Two round leads leave the top of a motor side by side, and water jets must not follow them in. Design the seal that goes round both.

The leads have PVC jackets of 7 and 6 mm, with their centres 9 mm apart. The seal lies on a flat plastic deck and is pressed down by a cap. The cap's pocket is 3.4 mm high and 9.8 mm wide. It runs from 4.9 mm beyond the 7 mm lead's centre to 13.6 mm on the other side, with rounded ends. The deck's holes are 0.2 mm larger than the jackets; the cap's are 7.6 mm. Pull on the leads is taken elsewhere.

Expect oil mist and a warm motor. The seal is threaded over the leads before their plugs go on. We fit one per motor, 20,000 a year.

Oil mist points to NBR, compression moulded round two core pins. One piece with two joined bushes is easier to handle than two rings, and the 4 mm neck between them keeps the pair in place.

It is 4 mm high when free, but the jackets stretch it, and that thins it to about 3.8 mm. The 3.4 mm pocket then squeezes it by about 10%. With a modulus of about 3 MPa, the rubber presses on deck and cap with some 0.3 MPa; a water jet brings less than 0.1 MPa, so it seals. The holes are 5.8 and 4.8 mm, each 1.2 mm under its jacket. That is a lot, but squeezing rubber flat also spreads its holes, and the grip must outlast that.

Rubber changes shape, not volume, so the pocket needs spare room. The bushes are 8.4 and 8 mm across, which gives about 263 mm³ of rubber. The pocket has about 317 mm³ left round the leads, so it is 83% full and the cap can close down on the deck.

The model, in CadQuery:

```python
"""Grommet. Two joined bushes, at their free height."""

import cadquery as cq

POWER_AT, ENCODER_AT = 38, 47
POWER_D, ENCODER_D = 7, 6
LEAD_PITCH = ENCODER_AT - POWER_AT
GROMMET_D, GROMMET_NECK, GROMMET_H = (8.4, 8), 4, 4  # round each lead, and between them
GROMMET_GRIP = 1.2  # its holes are this much smaller than the jackets, and stay tight when the squeeze spreads them
LEADS = ((0, POWER_D), (LEAD_PITCH, ENCODER_D))

part = cq.Workplane("XY").box(GROMMET_NECK, LEAD_PITCH, GROMMET_H, centered=(True, False, False))
for (y, d), outside in zip(LEADS, GROMMET_D):
    bush = cq.Workplane("XY", origin=(0, y, 0)).circle(outside / 2).extrude(GROMMET_H)
    bore = cq.Workplane("XY", origin=(0, y, 0)).circle((d - GROMMET_GRIP) / 2).extrude(GROMMET_H)
    part = part.union(bush).cut(bore)

result = part
```
